This stand carries a quadcopter's flight controller above the power wiring, with the radio receiver under it. The datum is the centre of the frame plate's top face, x forward. M2 screws come up through the plate at x = -12.95 and 24.75, y = ±8.75, and project 2.1 mm. A 20 mm strap crosses between x = -10 and 10, and wiring needs the first 8 mm of height. The receiver board, 31 x 19 x 1 mm with parts 1.6 mm deep, hangs on 1 mm foam centred at x = 5.9. Its three pins, 2.54 mm apart and centred at (4, 8), go up to the flight controller, and two antenna wires leave forward. A cover of 29 x 23 mm sits on top at x = 4. Behind, plugs up to 8 mm high are pulled forward as far as x = -16.3. One a year, flown outdoors.

With recesses, legs and one piece to make, this is a job for printing. I print it in PETG, roof down, so the roof lies flat on the bed and the legs grow upward without supports.

It is 45 x 23 x 13 mm. The legs are 5.5 mm square and 8 mm high, which leaves the strap and wiring free between them. Each has a 3 mm hole, 4.5 mm deep, for a melted-in M2 insert. The wall round it is only 1.25 mm, so the print is solid.

A recess with 0.3 mm play round the receiver leaves a 1.2 mm roof and 1.7 mm side walls. A slot 2 mm wide lets the three pins through the roof, and a 10 mm gap in the front wall lets the antenna wires out.

The rear legs stand 1.8 mm in from the end. Their back faces are at x = -15.7, so the plugs stop 0.6 mm short of them. But the plugs also slide 1.2 mm under the table's rear end. An underside at 8 mm, just as high as they are, would leave no clearance there, and they could catch on the edge. So the underside is cut 0.5 mm higher over the last 1.5 mm, across the full width.

CAD program (CadQuery, mm):

```python
"""Table."""

import cadquery as cq

TABLE_FROM, TABLE_TO, TABLE_W, TABLE_H, SKIRT_H, ROOF, EDGE_R = -17.5, 27.5, 23, 13, 8, 1.2, 0.5
TABLE_X = (TABLE_FROM + TABLE_TO) / 2
LEG = 5.5
INSERT_D = 3
INSERT_HOLE = 4.5
INSERT_LEAD = 0.3
LEG_SET = 1.8  # the rear legs stand in from the table's end, so that the plugs behind it pull out
LEG_XS = (TABLE_FROM + LEG_SET + LEG / 2, TABLE_TO - LEG / 2)
LEGS = [(x, s * (TABLE_W - LEG) / 2) for x in LEG_XS for s in (1, -1)]
RX_L = 31
RX_W = 19
RX_X = sum(LEG_XS) / 2
PLAY = 0.3
STACK_X = 4
PITCH = 2.54
RX_PINS = [(k * PITCH, 8) for k in (-1, 0, 1)]
PIN_SLOT, ANTENNA_GATE = 2, 10
RELIEF_L, RELIEF_H = 1.5, 0.5  # under the rear end, so that the plugs don't catch on its edge

legs = cq.Workplane("XY").pushPoints(LEGS).rect(LEG, LEG).extrude(SKIRT_H)
table = (
    cq.Workplane("XY", origin=(TABLE_X, 0, SKIRT_H))
    .rect(TABLE_TO - TABLE_FROM, TABLE_W)
    .extrude(TABLE_H - SKIRT_H)
    .union(legs)
    .edges("|Z")
    .fillet(EDGE_R)
)

# recess for the receiver
recess = (
    cq.Workplane("XY")
    .center(RX_X, 0)
    .rect(RX_L + 2 * PLAY, RX_W + 2 * PLAY)
    .extrude(TABLE_H - ROOF)
)

# the receiver's pins pass here
pin_slot = (
    cq.Workplane("XY")
    .center(STACK_X, RX_PINS[1][1])
    .slot2D(2 * PITCH + PIN_SLOT, PIN_SLOT)
    .extrude(TABLE_H)
)

# way out for the antenna wires
antenna_gate = (
    cq.Workplane("YZ", origin=(RX_X, 0, SKIRT_H))
    .rect(ANTENNA_GATE, 2 * (TABLE_H - ROOF - SKIRT_H))
    .extrude(TABLE_TO - RX_X)
)

# the plugs slide under here
relief = cq.Workplane("XY", origin=(TABLE_FROM, 0, SKIRT_H)).box(2 * RELIEF_L, 2 * TABLE_W, 2 * RELIEF_H)

inserts = cq.Workplane("XY").pushPoints(LEGS).circle(INSERT_D / 2).extrude(INSERT_HOLE)

result = (
    table.cut(recess)
    .cut(pin_slot)
    .cut(antenna_gate)
    .cut(relief)
    .cut(inserts)
    .faces("<Z")
    .edges("%CIRCLE")
    .edges(cq.selectors.RadiusNthSelector(-1))
    .chamfer(INSERT_LEAD)
)
```
